Connect a stack of three LR44 cells to a controller's circuit board. The same part serves both ends: two per toy, 400,000 a year.

Datum: the middle of the stack, with y along it and z up toward the board. The cells are 11.6 mm across and end at y ±8.1. Ribs let them shift by only 0.1 mm. The bay's end wall is at y ±10.2.

The board's underside is at z 8.5. It is 1.0 mm thick, with a 1.2 mm plated hole at y ±9.5 for soldering. Between board and bay is a floor from z 5.85 to 6.85, with a window 5.0 mm wide, from y 7.0 to 9.6.

Cells are pushed in from below by hand and changed many times. Contact must hold when the toy is shaken, and cell changes must not strain the solder joint. The cells may leak a little in storage.

The part has to be spring and conductor at once, so it is a strip of phosphor bronze, 0.2 mm thick, blanked and bent, then nickel plated against leakage.

The strip is 4.5 mm wide, which fits the 5.0 mm window. Its end is notched to a tail 3.0 mm wide and 2.0 mm long. The tail passes through a plated slot, which the board needs in place of the 1.2 mm hole, and stands 1 mm proud for solder, while the shoulders, 0.75 mm on each side, stop against the board.

Below the board a straight root, 3.0 mm long, passes the window and bears on its outer edge. That edge takes the spring's push, but the strip pivots on it and levers the tail against the solder joint.

The leaf is 7.4 mm long and leans 10° toward the cells as fitted, the state drawn here. Bent 6° further when free, it would be pressed back by about 0.8 mm: roughly 1.3 N, since the root flexes too, with 340 MPa at the window's edge, so the strip must be of spring temper. The last 2 mm turns away by 45°, so cells coming from below slide past it and touch a smooth curve.

The tail is this wide because the window's edge alone does not spare the solder joint. The cells push 7.9 mm below the window's edge and the board holds the tail only 2.65 mm above it, so each cell change puts nearly 6 N sideways on the joint. That would bend a 1.0 mm tail to about 760 MPa, past the yield of spring-temper bronze; at 3.0 mm it is about 250 MPa. The joint's load is spread over three times the width too: in the board's 1.0 mm, 5.7 N and a moment of 8 N mm press the solder to 5.7 / 3 + 8 / 0.5 = 18 MPa at worst, under half of lead-free solder's 40 MPa or so, where a 1.0 mm tail would press it to over 50 MPa. Under the standing load the solder may still creep a little, which eases the load, since the cells' place is fixed.

The board's designer is asked for the plated slot at each end, 3.2 mm long across the strip and 1.2 mm wide.

CAD program (CadQuery, mm):

```python
"""Cell contact. A leaf that presses on the cells, with a solder tail; drawn from the tail's tip along X, bent toward +Z"""

import math

import cadquery as cq

CONTACT_T = 0.2
CONTACT_W = 4.5
CONTACT_TAIL = 3.0  # wide, as the strip levers it against its solder joint; the board needs a slot for it
CONTACT_R = 0.6
CONTACT_LEGS, CONTACT_BENDS = (2.0, 3.0, 7.4, 2.0), (10.0, -45.0)  # tail, root, leaf and tip between the bends

tail, root, leaf, tip = CONTACT_LEGS
r = CONTACT_R + CONTACT_T  # outside of the bends
leaf_angle = CONTACT_BENDS[0]
tip_angle = sum(CONTACT_BENDS)


def chord(radius, start, end):
    """Step from end to end of an arc that turns from one heading to another"""
    length = 2 * radius * math.sin(math.radians(abs(end - start) / 2))
    heading = math.radians((start + end) / 2)
    return length * math.cos(heading), length * math.sin(heading)


contact = (
    cq.Workplane("XZ")
    # underside, out to the tip
    .lineTo(tail + root, 0)
    .tangentArcPoint(chord(r, 0, leaf_angle))
    .polarLine(leaf, leaf_angle)
    .tangentArcPoint(chord(CONTACT_R, leaf_angle, tip_angle))
    .polarLine(tip, tip_angle)
    # upper side, back to the tail
    .polarLine(CONTACT_T, tip_angle + 90)
    .polarLine(tip, tip_angle + 180)
    .tangentArcPoint(chord(r, tip_angle + 180, leaf_angle + 180))
    .polarLine(leaf, leaf_angle + 180)
    .tangentArcPoint(chord(CONTACT_R, leaf_angle + 180, 180))
    .lineTo(0, CONTACT_T)
    .close()
    .extrude(CONTACT_W / 2, both=True)
)
contact = contact.cut(
    cq.Workplane("XY")
    .pushPoints([(0, side * (CONTACT_TAIL + CONTACT_W) / 2) for side in (-1, 1)])
    .box(2 * tail, CONTACT_W, 2)
)

result = contact
```
